Carries a camera gimbal's tilt motor on a side tube.

- Datum: the tilt axis, with x outward from the pan axis and y back.
- Motor: 60 mm across, mounting face at x = 111, turned inward. Four M3 threads at radius 27 mm, at 45 degrees. The motor reaches out to x = 170.
- Output flange: 36 mm across, turning between x = 104 and 109.
- Stop pin on the camera head: 4 mm across, at radius 21.3 mm, reaching x = 109. It sweeps 130 degrees, centred on straight back, and must be stopped 2 degrees beyond each end.
- The head itself turns at x below 104.
- Side tube: 25 mm outside, axis at x = 142, running back from y = 33.
- Load: 90 N at the axis in a hard landing, and 1.2 N m from the motor.
- 300 a year.

The motor needs a plate square to x, and the tube a socket along y, beside and behind it. I make both in one piece of 6061, milled from three sides, so the tilt axis stays square to the tube without adjustment.

The plate is 4 mm thick, from x = 107 to 111, which leaves 3 mm to the head. Its 38 mm hole clears the output flange by 1 mm. The hole widens at the back into a slot whose ends meet the stop pin 2 degrees beyond its sweep, so no extra stop is needed.

The socket runs from y = 33 to 57, 3 mm behind the motor's body. Its 25.1 mm bore takes the tube with glue.

A web 16 mm high and 24 mm long joins plate and socket. With 90 N at the tilt axis, bending and twist together stay below 10 MPa; it is sized for stiffness.

The model, in build123d:

```python
"""Tilt bracket. x along the tilt axis, from the pan axis."""

import math
from build123d import *

X, Y, Z = Vector(1, 0, 0), Vector(0, 1, 0), Vector(0, 0, 1)
CUT = Mode.SUBTRACT
HANGING = (Align.CENTER, Align.CENTER, Align.MAX)
CLEAR = {2.5: 2.9, 3: 3.4, 4: 4.5, 5: 5.5}


def polar(radius, angle):
    return radius * math.cos(math.radians(angle)), radius * math.sin(math.radians(angle))


def circle_of(radius, count, first=0):
    return [polar(radius, first + 360 * k / count) for k in range(count)]


DRIVE_R, MOUNT_Z, MOUNT_T, MOUNT_HOLE = 30, 7, 4, 38
MOUNT_SCREWS = circle_of(27, 4, 45)
TILT_RANGE = (-40, 90)
END_PIN = (4, 10)
END_PIN_R = 21.3
END_MARGIN = 2
TILT_X = 104
ARM_X = 142
ARM_D = 25
ARM_Y = (33, 228)


def facing(point, way=Z):
    """A place whose z points out of a face."""
    return Plane(Vector(point), z_dir=Vector(way)).location


def drill(d, depth, places):
    with Locations(*places):
        Cylinder(d / 2, depth, align=HANGING, mode=CUT)


def outline(corners, radius=0.0):
    """A face through corners (x, y) or (x, y, radius)."""
    points, ends, edges = [Vector(c[0], c[1]) for c in corners], [], []
    for k, p in enumerate(points):
        r = corners[k][2] if len(corners[k]) > 2 else radius
        a, b = (points[k - 1] - p).normalized(), (points[(k + 1) % len(points)] - p).normalized()
        half = math.acos(a.dot(b)) / 2
        ends.append((p + a * (r / math.tan(half)), p + b * (r / math.tan(half))))
        if r:
            edges.append(Edge.make_three_point_arc(ends[-1][0], p + (a + b).normalized() * (r / math.sin(half) - r), ends[-1][1]))
    edges += [Edge.make_line(ends[k - 1][1], ends[k][0]) for k in range(len(ends)) if (ends[k - 1][1] - ends[k][0]).length > 1e-6]
    return upward(Face(Wire.combine(edges)[0]))


def upward(face):
    return face if face.normal_at().Z > 0 else -face


def belt(*wheels):
    """The face inside a belt round wheels (x, y, radius), given anticlockwise."""
    leaves = [math.degrees(math.atan2(b[1] - a[1], b[0] - a[0]) - math.acos((a[2] - b[2]) / math.dist(a[:2], b[:2]))) for a, b in zip(wheels, wheels[1:] + wheels[:1])]
    rim = lambda wheel, angle: Vector(wheel[:2]) + Vector(polar(wheel[2], angle))
    edges = []
    for k, wheel in enumerate(wheels):
        first, last = leaves[k - 1], leaves[k]
        edges.append(Edge.make_three_point_arc(rim(wheel, first), rim(wheel, first + (last - first) % 360 / 2), rim(wheel, last)))
        edges.append(Edge.make_line(rim(wheel, last), rim(wheels[(k + 1) % len(wheels)], last)))
    return Face(Wire(edges))


def sector(inner, outer, first, last, web, radius):
    """A window between two radii and two spokes of width web."""
    rim = lambda r, angle, way: polar(r, angle + way * math.degrees(math.asin(web / 2 / r)))
    a, b, c, d = rim(outer, first, 1), rim(outer, last, -1), rim(inner, last, -1), rim(inner, first, 1)
    face = Face(Wire([Edge.make_three_point_arc(a, polar(outer, (first + last) / 2), b), Edge.make_line(b, c), Edge.make_three_point_arc(c, polar(inner, (first + last) / 2), d), Edge.make_line(d, a)]))
    return face.fillet_2d(radius, face.vertices())


def across(x):
    """The plane square to x, with y and z as its axes."""
    return Plane.YZ.offset(x)


def upright(y):
    """The plane square to y, with x and z as its axes; it faces -y."""
    return Plane.XZ.offset(-y)


def end_stop_notch(travel):
    """Widens a drive's mounting hole for the stop pin, which meets its ends."""
    half = (travel[1] - travel[0]) / 2 + END_MARGIN
    return sector(MOUNT_HOLE / 2 - 5, END_PIN_R + END_PIN[0] / 2 + 0.4, -half, half, -END_PIN[0], 2.1)


face = TILT_X + MOUNT_Z - MOUNT_T
with BuildPart() as bracket:
    with BuildSketch(across(face)):
        add(belt((0, 0, DRIVE_R + 1), (ARM_Y[0] + 24, -10.5, 5), (ARM_Y[0] + 24, 10.5, 5)))
        add(end_stop_notch(TILT_RANGE), mode=CUT)
    extrude(amount=MOUNT_T)
    with BuildSketch(upright(ARM_Y[0] + 24)):
        add(outline([(face + 1, -13), (face + MOUNT_T, -13), (face + MOUNT_T, -8, 4.2), (ARM_X - 22, -8, 6), (ARM_X - 10, -15, 10), (ARM_X + 15, -15, 15), (ARM_X + 15, 15, 15), (ARM_X - 10, 15, 10), (ARM_X - 22, 8, 6), (face + MOUNT_T, 8, 4.2), (face + MOUNT_T, 13), (face + 1, 13)]))
    extrude(amount=24)
    drill(ARM_D + 0.1, 24, [facing((ARM_X, ARM_Y[0] + 24, 0), Y)])
    drill(MOUNT_HOLE, MOUNT_T, [facing((face, 0, 0), -X)])
    drill(CLEAR[3], MOUNT_T, [facing((face, y, z), -X) for y, z in MOUNT_SCREWS])

result = bracket.part
```
